The upper journal of a servo's second gear needs a bearing in the moulded top cover, where bare plastic would wear oval. The hardened steel journal is 1.99 mm across and comes up from below. Taking the bearing's lower face as z 0, the gear's shoulder stops at z -0.1 and the journal ends at z 1.6 with a 0.3 mm chamfer; the cover's outer skin is at z 2.45, and the plastic boss round the bearing is 8 mm across. Expect up to 85 N sideways in short stalls and up to 1,100 rpm when running free, with grease. The yearly need is 20,000.

Brass runs well against a hardened, greased journal and turns quickly from bar, so this is a C360 sleeve, turned and reamed. It is knurled outside, to key into the cover moulded round it.

The bore is 2 mm, 0.01 mm over the journal, since play here shows up at the servo's arm. The length of 1.7 mm puts the top 0.1 mm beyond the journal's end and leaves 0.75 mm of plastic above.

After the chamfers, 1.2 mm of journal bears. At the worst load that is 85 / (2 x 1.2) = 35 MPa, acceptable for short, slow stalls.

An outside diameter of 4 mm gives a 1 mm brass wall and leaves 2 mm of plastic round it in the boss. The bore's lower mouth has a 0.1 mm countersink, because the journal enters blind when the cover goes on.

The model, in FreeCAD:

```python
"""Pinion bush, its lower face at z 0. The diamond knurl that keys it into the cover is drawn plain."""

import FreeCAD as App
import Part
from FreeCAD import Vector

EDGE = 0.1
BORE = 2
SEAT_Z, BUSH_TOP = 7.8, 9.5  # the bush's lower and upper ends, as heights above the servo's gear deck; only their difference is used here
PINION_BUSH_D = 4
PINION_BUSH_L = BUSH_TOP - SEAT_Z
d = PINION_BUSH_D
length = PINION_BUSH_L
lead_in = EDGE
bore = BORE

bush = Part.makeCylinder(d / 2, length)
top_edges = [e for e in bush.Edges if e.CenterOfMass.z > length - EDGE]
bush = bush.makeChamfer(EDGE, top_edges)
bush = bush.cut(Part.makeCylinder(bore / 2, length + 2, Vector(0, 0, -1)))
bush = bush.cut(Part.makeCone(bore / 2 + lead_in, bore / 2, lead_in))

result = bush
Part.show(result)
```
